In the slow stage of a robot joint a sun gear passes 4.5 N m at peak from a carrier plate to three planets of 32 teeth, module 0.5, 20°, shift -0.3, on a 12 mm radius. From the plate's rear face (z = 0) the plate is 1.9 mm thick with a hole of sixteen tooth spaces, 8.37 mm across; a second plate with a 12 mm hole follows at z = 2.3 to 4.2, the planets lie from 4.45 to 10.45, and a 3 x 8 x 3 ball bearing (inner ring 4.6 mm outside) from 12.2 to 15.2, behind a 6.9 mm opening that starts at 11.5. Nothing may stand behind z = 0, and 2,000 are made a year.

Sixteen teeth follow from the 12 mm centre distance, and the carrier's hole has sixteen spaces too. So I hob one set of teeth over the whole length and turn the first 1.9 mm down to 8.4 mm: that stretch is the spline, and the full teeth ahead of it form a shoulder against the plate.

Each mesh takes 4.5 / (3 × 0.004) = 375 N, which calls for case-hardened 16MnCr5. In torsion the 7.05 mm root section sees 16 × 4,500 / (π × 7.05³) = 65 MPa.

The teeth end at z = 10.7, with chamfered tips to slide between the planets. A 4.4 mm neck passes the opening and touches only the bearing's inner ring. The journal is 3.005 mm, a light press. The rear end has no bearing, so the three planets centre it and share the load. Centre holes in both ends let journal and spline tips be ground between centres.

CAD program (build123d, mm):

```python
"""Output sun. z = 0 is its rear face, flush with the carrier's.

Names that end in _Z are heights from a face of the actuator 22.8 mm further back.
"""

from math import acos, cos, degrees, pi, radians, sin, tan
from build123d import *

BODY_L = 40
LEAD_IN = 0.3  # chamfer on seats and spigots
BEARING_PRESS = 0.01  # the journal gets half of it
OUTPUT_BEARING = (35, 44, 5)  # 6707-2RS: bore, outside, width; only its width counts here, for the heights
PILOT_BEARING = (3, 8, 3)  # MR83-ZZ
MODULE, PRESSURE_ANGLE = 0.5, 20
SUN_TEETH = 16
SHIFT = 0.3  # plus on the suns, minus on planets and ring
THINNING = 0.012  # off the teeth of sun and planets alike: 0.024 of backlash between them, as the sun's rear end floats and centres itself
TOOTH_DEPTH, ROOT_FILLET = 2.25 * MODULE, 0.2
TIP_CHAMFER = 0.2  # on the ends that slide into mesh
SUN_TIP_D = MODULE * (SUN_TEETH + 2 + 2 * SHIFT)
SUN_BLANK_D = SUN_TIP_D + 2 * TIP_CHAMFER
LIP_T = 1
OUTPUT_BEARING_Z = BODY_L - LIP_T - OUTPUT_BEARING[2]
PILOT_TOP_Z = 38
GROOVE_W = 0.5
FLANGE_BACK_Z = OUTPUT_BEARING_Z - GROOVE_W
OUTPUT_FACE, PLANET_GAP = 6, 0.25  # the teeth stand so far off flange and back plate
OUTPUT_PLANET_Z = FLANGE_BACK_Z - PLANET_GAP - OUTPUT_FACE
POST_Z = OUTPUT_PLANET_Z - PLANET_GAP
PLATE_T = 1.9
PLATE_Z = POST_Z - PLATE_T
CARRIER_GAP = 0.4
CARRIER_Z = PLATE_Z - CARRIER_GAP - PLATE_T
SPLINE_D = 8.4
SUN_END_Z = FLANGE_BACK_Z
SUN_NECK_D, SUN_JOURNAL_D = 4.4, PILOT_BEARING[0] + BEARING_PRESS / 2
CENTRE_HOLE_D = 1.8


def polar(r, angle):
    return r * cos(radians(angle)), r * sin(radians(angle))


def angles(count, first=0):
    return [first + k * 360 / count for k in range(count)]


def half_section(*corners):
    """The sketch of a turned piece, from (diameter, z) or (diameter, z, chamfer)."""
    points = []
    for before, here, after in zip(corners[-1:] + corners[:-1], corners, corners[1:] + corners[:1]):
        corner = Vector(here[0] / 2, here[1])
        if len(here) == 2:
            points.append(corner)
        else:
            points += [corner + (Vector(d / 2, z) - corner).normalized() * here[2] for d, z, *_ in (before, after)]
    with BuildSketch(Plane.XZ) as section:
        with BuildLine():
            Polyline(*points, close=True)
        make_face()
    return section.sketch


def teeth_outline(teeth, shift, root_d, tip_d, thinning, root_fillet=ROOT_FILLET, tip_round=0):
    """Involute teeth, the first centred on +X."""
    pressure = radians(PRESSURE_ANGLE)
    pitch_r, root_r, tip_r = MODULE * teeth / 2, root_d / 2, tip_d / 2 - tip_round
    base_r = pitch_r * cos(pressure)
    thickness = MODULE * (pi / 2 + 2 * shift * tan(pressure)) - thinning

    def half_angle(r):
        roll = acos(min(base_r / r, 1))
        return degrees(thickness / (2 * pitch_r) + tan(pressure) - pressure - tan(roll) + roll)

    foot_r = root_r + root_fillet
    knee_r = min(max(base_r, foot_r) + 0.3, pitch_r)
    root_half = half_angle(foot_r) + degrees(root_fillet / root_r)
    with BuildLine() as tooth:
        for side in (-1, 1):
            def flank(*radii):
                return [polar(r, side * half_angle(r)) for r in radii]
            if root_fillet:
                bend = polar(root_r + 0.3 * root_fillet, side * (0.7 * half_angle(foot_r) + 0.3 * root_half))
                ThreePointArc(polar(root_r, side * root_half), bend, *flank(foot_r))
                ThreePointArc(*flank(foot_r, (foot_r + knee_r) / 2, knee_r))
                ThreePointArc(*flank(knee_r, (knee_r + tip_r) / 2, tip_r))
            else:
                ThreePointArc(*flank(root_r, (root_r + tip_r) / 2, tip_r))
        ThreePointArc(polar(tip_r, -half_angle(tip_r)), (tip_d / 2, 0), polar(tip_r, half_angle(tip_r)))
        CenterArc((0, 0), root_r, root_half, 360 / teeth - 2 * root_half)
    with BuildSketch() as outline:
        make_face([edge.rotate(Axis.Z, a) for a in angles(teeth) for edge in tooth.edges()])
    return outline.sketch


def sun_outline(thinning):
    return teeth_outline(SUN_TEETH, SHIFT, SUN_TIP_D - 2 * TOOTH_DEPTH, SUN_TIP_D, thinning)


end, tip = SUN_END_Z - CARRIER_Z, PILOT_TOP_Z - CARRIER_Z
neck = tip - PILOT_BEARING[2]
with BuildPart() as sun:
    revolve(half_section((0, CENTRE_HOLE_D / 2), (CENTRE_HOLE_D, 0), (SPLINE_D, 0, LEAD_IN), (SPLINE_D, PLATE_T),
                         (SUN_BLANK_D, PLATE_T), (SUN_BLANK_D, end, 2 * TIP_CHAMFER), (SUN_NECK_D, end), (SUN_NECK_D, neck),
                         (SUN_JOURNAL_D, neck), (SUN_JOURNAL_D, tip, LEAD_IN), (CENTRE_HOLE_D, tip), (0, tip - CENTRE_HOLE_D / 2)), Axis.Z)
    extrude(sun_outline(THINNING), tip, (0, 0, 1), mode=Mode.INTERSECT)

result = sun.part
```
